This piece fixes a laboratory clamp to an upright stand rod and carries the clamp's swivelling stem. Datum: the stem's axis, which crosses the rod's axis at a right angle.

- Rods of 12 to 12.7 mm and of 19 mm; they enter from the side, halfway up.
- An M6 thumb screw on the datum axis, 30 mm long under its knob, presses the rod with up to 880 N. Its plain neck next to the knob is 1 mm long.
- On the other side of the rod, the stem's M6 thread needs at least 12 mm of engagement and room to screw in 4 mm further.
- A lock nut with an 11 mm flat land bears round the stem with 760 N.
- The clamp tilts the piece on the rod with 1.1 N m.
- Wiped with water and ethanol; up to 100 °C.
- 20,000 a year.

Side entry rules out a ring, so this is a hook, die cast in zinc with its parting in the hook's plane. The rod lies in a 100° V, which centres every size on two lines. At 28 mm long it resists 880 × 14 = 12 N m of tilt, over ten times the load.

Drawn with the rod lying level, the V's lower leg is 10 mm against 13 mm above, which leaves a mouth just over 19 mm wide. Draft from a middle parting would leave a crest for the rod to rock on, so the V is drafted 0.5° all one way.

The screw's thrust spreads the hook. Its flange therefore widens toward the V and carries an 8 mm rib on its back. The screw gets a 14 mm boss, 11 mm long, with an 8 mm countersink that clears the plain neck.

The stem's socket is also 14 mm across, so its end face supports the whole 11 mm land. It is tapped 17 mm deep. Nickel over copper protects the zinc. Zinc relaxes when warm, and 100 °C is its limit, so the thumb screw and the lock nut want retightening after heat.

The part in CadQuery (millimetres):

```python
"""Boss head, from the apex of its V. X is the stem's axis; the upright rod is drawn level, along Y."""

from math import cos, radians, sin, tan
import cadquery as cq

THREAD, PITCH = 6, 1
TAP_DRILL, DRILL_POINT, COUNTERSINK = THREAD - PITCH, 118, 7
DRAFT = 2
EDGE = 0.8
ROD_MAX = 19
VEE_HALF, VEE_WIDTH, VEE_WALL = 50, 28, 2.6
VEE_UPPER, VEE_LOWER = 13, 10
THROAT_R, THROAT_FACE, THROAT_LEAN = ROD_MAX / 2, -24.7, 15
THROAT_DRAFT, VEE_DRAFT = 1, 0.5  # all one way, so that the rod bears along the whole V as cast
HOOK_CENTRE, HOOK_BEND = (-16, 3), 200
FLANGE_R, FLANGE_WIDTH, FLANGE_FLARE = 12.8, 13.5, 6  # the flange widens from the screw boss toward the V
COVE_R, COVE_WIDTH, COVE_CORNER, FLANGE_BLEND = 13.6, 5, 1.5, 2
RIB_ROOT, RIB_R, RIB_WIDTH, RIB_CORNER = 16.2, 19.5, 8, 2.5
HOOK_BOSS_D, HOOK_BOSS_END = 14, -35.7
HOOK_BOSS_LENGTH = THROAT_FACE - HOOK_BOSS_END
HOOK_COUNTERSINK = 8  # clears the screw's plain neck
SOCKET_D, SOCKET_END, SOCKET_BLEND = 14, 24.5, 2
SOCKET_DRILLED, SOCKET_TAPPED = 20.5, 17


def polar(length, angle, origin=(0, 0)):
    return origin[0] + length * cos(radians(angle)), origin[1] + length * sin(radians(angle))


def slope(angle):
    return tan(radians(angle))


def across_x(x, way=1):
    """A plane square to the stem's axis, facing the clamp (1) or the thumb screw's knob (-1)."""
    return cq.Plane(origin=(x, 0, 0), xDir=(0, 1, 0), normal=(way, 0, 0))


def round_boss(face, diameter, length):
    """A boss that ends on the plane with a rounded edge."""
    boss = cq.Workplane(face).circle(diameter / 2).extrude(-length)
    return boss.faces(cq.selectors.DirectionMinMaxSelector(face.zDir)).edges().fillet(EDGE)


def tapped_hole(face, tapped, drilled=None, countersink=COUNTERSINK):
    """A countersunk M6 hole into the plane; blind if it has a drilled depth."""
    r, core, mouth = THREAD / 2, TAP_DRILL / 2, countersink / 2
    floor = [(core, -tapped), (core, -drilled), (0, -drilled - core / slope(DRILL_POINT / 2))] if drilled else [(0, -tapped)]
    return (
        cq.Workplane(face)
        .transformed(rotate=(90, 0, 0))
        .polyline([(0, 0), (mouth, 0), (r, r - mouth), (r, -tapped), *floor])
        .close()
        .revolve(360, (0, 0), (0, 1))
    )


SOCKET_FACE = across_x(SOCKET_END)
HOOK_BOSS_BACK = across_x(HOOK_BOSS_END, -1)


def hook_throat():
    """The room for the rod: the V, whose upper flank runs on into the hook's bow, and the mouth."""
    crown = -THROAT_FACE / (cos(radians(VEE_HALF)) + sin(radians(VEE_HALF)) * slope(THROAT_LEAN))
    reach = VEE_WIDTH / 2 + 1
    outline = (
        cq.Workplane("XZ")
        .polyline([(0, 0), polar(crown, 180 - VEE_HALF), polar(VEE_LOWER, 270 - THROAT_LEAN, (THROAT_FACE, 0)), polar(VEE_LOWER + 3, 180 + VEE_HALF)])
        .close()
        .val()
    )
    outline = outline.fillet2D(THROAT_R, [max(outline.Vertices(), key=lambda v: v.Z)])
    outline = outline.fillet2D(EDGE, [max(outline.Vertices(), key=lambda v: v.X)])
    # The outline holds at mid-width; the draft runs from the wide end to the narrow one
    return (
        cq.Workplane("XZ")
        .newObject([outline])
        .toPending()
        .offset2D(reach * slope(THROAT_DRAFT), "intersection")
        .extrude(-2 * reach, taper=THROAT_DRAFT)
        .translate((0, -reach, 0))
        .rotate((0, 0, 0), (0, 0, 1), (VEE_DRAFT - THROAT_DRAFT) / sin(radians(VEE_HALF)))
    )


def hook_bow():
    """A flange bent round the rod, coved into a rib on its back."""
    rib, wide = RIB_WIDTH / 2, FLANGE_WIDTH / 2 + 3
    centre = (HOOK_CENTRE[0], 0, HOOK_CENTRE[1])
    corners = (RIB_R - rib * slope(DRAFT), rib), (RIB_ROOT, rib), (COVE_R, COVE_WIDTH / 2)
    section = cq.Sketch().polygon([(FLANGE_R / 2, 0), (RIB_R, 0), *corners, (FLANGE_R, wide), (FLANGE_R / 2, wide), (FLANGE_R / 2, 0)])
    for corner, radius in zip(corners, (RIB_CORNER, RIB_CORNER, COVE_CORNER)):
        section = section.vertices(cq.selectors.NearestToPointSelector((*corner, 0))).fillet(radius).reset()
    flank = cq.Plane(origin=(THROAT_FACE, FLANGE_WIDTH / 2, 0), xDir=(0, 0, 1), normal=(slope(FLANGE_FLARE), -1, 0))
    return (
        cq.Workplane("XY", origin=centre)
        .placeSketch(section)
        .revolve(HOOK_BEND, (0, 0), (0, -1))
        .cut(cq.Workplane(flank).rect(200, 200).extrude(-50))
        .faces(">Y")
        .edges(cq.selectors.LengthNthSelector(-1))
        .fillet(EDGE)
        .mirror("XZ", union=True)
    )


def boss_head_casting():
    upper, lower = polar(VEE_UPPER, 180 - VEE_HALF), polar(VEE_LOWER, 180 + VEE_HALF)
    # V-seat, with a shorter lower leg that leaves the mouth open
    corners = [
        polar(VEE_WALL, 90 - VEE_HALF, upper),
        polar(-VEE_WALL, 90 - VEE_HALF, upper),
        polar(-VEE_WALL, 270 + VEE_HALF, lower),
        polar(VEE_WALL, 270 + VEE_HALF, lower),
        (VEE_WALL / sin(radians(VEE_HALF)), 0),
    ]
    seat = cq.Sketch().polygon([*corners, corners[0]]).vertices(">X").fillet(VEE_WALL).reset()
    head = cq.Workplane("XZ").placeSketch(seat).extrude(VEE_WIDTH / 2, taper=DRAFT).mirror("XZ", union=True)
    # Stem socket, blended into the seat's back
    around = SOCKET_D / 2 + 1
    head = (
        head.union(round_boss(SOCKET_FACE, SOCKET_D, SOCKET_END + 5))
        .edges(cq.selectors.BoxSelector((-5, -around, -around), (5, around, around), boundingbox=True))
        .fillet(SOCKET_BLEND)
    )
    # Hook, blended into the upper leg's end, and its screw boss
    head = head.union(hook_bow())
    blends = []
    for side in (1, -1):
        spot = cq.Vertex.makeVertex(upper[0], side * FLANGE_WIDTH / 2, upper[1])
        blends.append(min(head.edges().vals(), key=lambda e: e.distance(spot)))
    head = head.newObject(blends).fillet(FLANGE_BLEND)
    return head.union(round_boss(HOOK_BOSS_BACK, HOOK_BOSS_D, HOOK_BOSS_LENGTH + 2)).cut(hook_throat())


result = (
    boss_head_casting()
    .cut(tapped_hole(SOCKET_FACE, SOCKET_TAPPED, SOCKET_DRILLED))
    .cut(tapped_hole(HOOK_BOSS_BACK, HOOK_BOSS_LENGTH + 1, countersink=HOOK_COUNTERSINK))
)
```
